A robot's hub motor has a fixed axle held in a block on a sprung arm. This part clamps the axle and passes the spring forces to the arm. Datum: axle centre, in mm.

- Axle: 16 diameter, flats 12 apart, level; 25.5 N m peak torque.
- Block: 56 long, underside 5.5 below centre, front face 22 ahead; M5 threads 18 either way along the axle, 15 either way across.
- Springs: one above and one below the part, 29.5 outside, 46.5 free, 13.2 solid, 4.85 N/mm. Their common 8 mm screw stands 44.5 ahead; their outer seats are 29 above and 39 below centre.
- The arm turns about an axis 72 behind and 25 below. After 7 degrees upward the part must meet a 16 mm buffer, 66 ahead, face 23 above centre, with 210 N. The arm also swings 5 degrees downward.
- 6,000 a year.

One section does all three jobs, so I extrude it in 6061-T6, saw it to 56 mm and drill it. The clamping bar is 10 mm thick. Its top lies 0.5 mm below the block, so the screws press on the axle's flat and not on the block. The peak torque acts on a flat 10.6 mm wide: 25.5 / 0.0106 = 2.4 kN at its edge, so each M5 screw on that side takes about 810 N.

Ahead of the bar, a 5 mm web lies between the springs, and low lips keep their ends in place fore and aft. Along the axle the lips hold nothing; there only friction and the springs' own stiffness keep those ends in line. At full upward travel the upper spring is still 17.5 mm long, against 13.2 solid. Spring and buffer together bend the web with about 11 N m: 11,200 / 233 mm³ = 48 MPa.

The web swings past the fixed screw, so its hole is 16 mm and sits 1 mm ahead of the springs' axis, which evens out the travel. The nose rises at its tip to meet the buffer at 7 degrees.

CAD program (CadQuery, mm):

```python
"""Axle cap. It presses on the axle's lower flat, which stands 0.5 out of the wheel block.

Here z = 0 is the floor, 70 below the axle's centre, and -y is ahead.
"""

import cadquery as cq

SIDES = (-1, 1)
FAR = 400  # right through the part
CLEAR = {3: 3.4, 4: 4.5, 5: 5.5, 6: 6.6, 8: 9}  # ISO 273 medium


def grid(centre, across, along):
    return [(centre[0] + i * across / 2, centre[1] + j * along / 2) for i in SIDES for j in SIDES]


WHEEL_D = 140
AXLE_Z = WHEEL_D / 2
AXLE_FLATS = 12
AXLE_SEAT = AXLE_Z + AXLE_FLATS / 2
CASTOR_H = 100
BLOCK_L = 56
CAP_W = 46
CAP_H = 10
CAP_SCREWS = grid((0, 0), 36, 30)
CAP_Z = AXLE_SEAT - AXLE_FLATS - CAP_H
NOSE_Y = -72
NOSE_Z = 75.8
NOSE_WEB = 5
NOSE_HOLE = 16
SPRING_Y = -44.5
SPRING_D = 29.5
SPRING_BOLT_L = 70
NOSE_HOLE_Y = SPRING_Y - 1
CHASSIS_Z = CASTOR_H


def outline(points):
    """A sketch through corners (u, v, radius)."""
    corners = [(u, v) for u, v, _ in points]
    sketch = cq.Sketch().polygon([*corners, corners[0]])
    for u, v, radius in points:
        sketch = sketch.reset().vertices(cq.selectors.NearestToPointSelector((u, v, 0))).fillet(radius)
    return sketch.reset()


def cap_section():
    """An extrusion: the bar under the axle, and a nose that seats both springs in its web and meets the buffer above it."""
    half, high = CAP_W / 2, CAP_Z + CAP_H
    under, over = (CHASSIS_Z - (SPRING_BOLT_L - side * NOSE_WEB) / 2 for side in SIDES)
    before, behind = (SPRING_Y + side * (SPRING_D / 2 + 0.75) for side in SIDES)
    return outline([(half, CAP_Z, 2), (half, high, 1), (-half, high, 1.5), (-half, over + 3, 2), (behind, over + 3, 1), (behind, over, 0.7), (before, over, 0.7), (before, over + 3, 1),
                    (before - 4, NOSE_Z, 1), (NOSE_Y, NOSE_Z, 1), (NOSE_Y, over, 2), (before - 4, under - 2, 2), (before, under - 2, 1), (before, under, 0.7), (behind, under, 0.7),
                    (behind, under - 3, 3), (-half, CAP_Z, 3)])


cap = cq.Workplane("YZ").placeSketch(cap_section()).extrude(BLOCK_L / 2, both=True)
cap = cap.cut(cq.Workplane("XY").pushPoints(CAP_SCREWS).circle(CLEAR[5] / 2).extrude(FAR))
cap = cap.cut(cq.Workplane("XY").center(0, NOSE_HOLE_Y).circle(NOSE_HOLE / 2).extrude(FAR))

result = cap
```
